Needed: the lid of a small gearbox that drives a vacuum cleaner's floor roller at 1,100 rpm. 50,000 a year.

Datum: motor axis at x = 0, heights from the joint with the case.

- Case outline: arcs of radius 16.5 at x 0 and 12 at x 47.5, joined by tangents; walls 2 mm.
- Gears at x 14.5, 28.9 and 47.5 reach 1.8 mm high.
- The first two turn on fixed 2 mm steel pins that end at 3.5 mm. The last has a 3.9 mm journal, also ending at 3.5 mm, which the lid must guide.
- The middle gear may carry a gate mark on its hub, at radius 3.6.
- Case screw holes for 2.2 mm screws: (18, 17.6), (8, -18.6), (56.5, 11). Heads are 4.2 mm across and 1.83 mm high.
- Peak roller torque 0.2 N m; the last gear's pitch radius is 7.8 mm.
- A wall stands 4.2 mm above the joint.
- Lint must stay out; parts are not sorted for fit.

The lid has 4.2 mm of height and must hold three shafts in line. I mould it in nylon with 30 % glass, which is stiff enough at this thickness. It is 4 mm high: a 2 mm rim under a 2 mm roof, 0.2 mm clear of the gears.

At peak the teeth push with 0.2 / 0.0078 = 26 N. The middle gear meshes on both sides, so its pin takes 51 N. Even if the lid carried it all, 1.5 mm of seat on a 2 mm pin sees 17 MPa.

That pin therefore gets the round seat, 2.02 mm, which locates the lid. The first pin sits in a slot with 0.2 mm each way along the line of shafts, to absorb differing shrinkage. Thin lips shut both pins in. The journal runs in a 4.05 mm hole.

A groove 0.5 mm deep clears the middle gear's gate mark. The three ears are only 2 mm thick, so the screw heads stay below the roof.

The model, in build123d:

```python
"""Roller gear cover. Heights count from the outer face of the case's floor; the joint lies at z = 11."""

from math import sqrt
from build123d import *

THIN = 2
DRAFT = 0.6  # degrees
PLAY = 0.2
SIDES = (-1, 1)  # left, right
SMALL_BOSS = 4.8
SMALL_CLEAR = 2.5
PIN_SNUG = 2.02
PIN_VENT, PIN_LIP = 1.2, 0.5  # a lip at each end of its seats shuts a gear pin in
PIN_PLAY = 0.2  # each way along a slotted seat
WHEEL_STAGES = ((0.5, 12, 46), (0.6, 12, 50), (0.8, 12, 44))
IDLER_TEETH, SOCKET_TEETH = 36, 26
CLUSTER = 10.5
GATE_R, GATE_RELIEF = 3.6, 0.5  # the gate on the side of a hub, and the depth of the groove that it runs in


def centres(module, a, b):
    return module * (a + b) / 2


FIRST_PIN = centres(*WHEEL_STAGES[0])
IDLER_PIN = FIRST_PIN + centres(*WHEEL_STAGES[1][:2], IDLER_TEETH)
DRIVE_L = IDLER_PIN + centres(WHEEL_STAGES[1][0], IDLER_TEETH, SOCKET_TEETH)
DRIVE_SPLIT = 11
DRIVE_T = 15
DRIVE_GEAR_Z = 2.3
DRIVE_EARS = [(18, 17.6), (8, -18.6), (56.5, 11)]


def dots(diameter, *spots):
    with BuildSketch() as sketch:
        with Locations(*(spots or [(0, 0)])):
            Circle(diameter / 2)
    return sketch.sketch


def bar(a, b, width):
    """A slot between two centres."""
    with BuildSketch() as sketch:
        SlotCenterPoint(((a[0] + b[0]) / 2, (a[1] + b[1]) / 2), b, width)
    return sketch.sketch


def aimed_slots(width, play, datum, *spots):
    """Short slots that point at the datum, and so take up what two mouldings differ in shrinkage."""
    ways = [(Vector(*spot) - Vector(*datum)).normalized() * play for spot in spots]
    return Sketch() + [bar((x - way.X, y - way.Y), (x + way.X, y + way.Y), width) for (x, y), way in zip(spots, ways)]


def link(r0, length, r1):
    """Two circles on the x axis and the tangents between them."""
    s = (r0 - r1) / length
    c = sqrt(1 - s * s)
    with BuildSketch() as sketch:
        with BuildLine():
            ThreePointArc((r0 * s, r0 * c), (-r0, 0), (r0 * s, -r0 * c))
            ThreePointArc((length + r1 * s, -r1 * c), (length + r1, 0), (length + r1 * s, r1 * c))
            for way in SIDES:
                Line((r0 * s, way * r0 * c), (length + r1 * s, way * r1 * c))
        make_face()
    return sketch.sketch


def inset(shape, amount):
    with BuildSketch() as sketch:
        add(shape)
        offset(amount=-amount, kind=Kind.INTERSECTION)
    return sketch.sketch


def band(r0, r1, centre=(0, 0)):
    return dots(2 * r1, centre) - dots(2 * r0, centre)


def drafted(sketch, z0, z1, draft=DRAFT, on=Plane.XY):
    """The sketch extruded from z0 to z1, narrowing on the way."""
    solids = [Solid.extrude(face, (0, 0, z1 - z0)) for face in sketch.faces()]
    if draft:
        walls = [[face for face in solid.faces() if abs(face.normal_at().Z) < 0.5] for solid in solids]
        solids = [solid.draft(faces, Plane.XY, draft if z1 > z0 else -draft) for solid, faces in zip(solids, walls)]
    return on.offset(z0) * Part(Compound(solids).wrapped)


def pad(sketch, z0, z1, draft=DRAFT, on=Plane.XY):
    add(drafted(sketch, z0, z1, draft, on))


def cut(sketch, z0, z1, draft=DRAFT, on=Plane.XY):
    add(drafted(sketch, z0, z1, draft, on), mode=Mode.SUBTRACT)


def pin_seats(first, second):
    """The more heavily loaded pin locates the cover; the other lies in a slot."""
    return dots(PIN_SNUG, second) + aimed_slots(PIN_SNUG, PIN_PLAY, second, first)


def drive_outline():
    return link(16.5, DRIVE_L, 12)


def drive_ears():
    return Sketch() + [bar((x, y), (min(x, DRIVE_L), 0), SMALL_BOSS + 0.6) for x, y in DRIVE_EARS]


def gate_groove(pin):
    return band(GATE_R - 1.1, GATE_R + 1.1, pin)


pins, under = [(FIRST_PIN, 0), (IDLER_PIN, 0)], DRIVE_GEAR_Z + CLUSTER + PLAY
with BuildPart() as cover:
    pad(drive_outline(), DRIVE_SPLIT, DRIVE_T)
    pad(drive_ears(), DRIVE_SPLIT, under, 0)
    cut(dots(4.6, *DRIVE_EARS), under, DRIVE_T, 0)
    cut(inset(drive_outline(), THIN), DRIVE_SPLIT, under, 0)
    cut(gate_groove(pins[1]), under, under + GATE_RELIEF, 0)
    cut(dots(PIN_VENT, *pins) + dots(4.05, (DRIVE_L, 0)) + dots(SMALL_CLEAR, *DRIVE_EARS), DRIVE_SPLIT, DRIVE_T, 0)
    cut(pin_seats(*pins), DRIVE_SPLIT, DRIVE_T - PIN_LIP + 0.1, 0)

result = cover.part
```
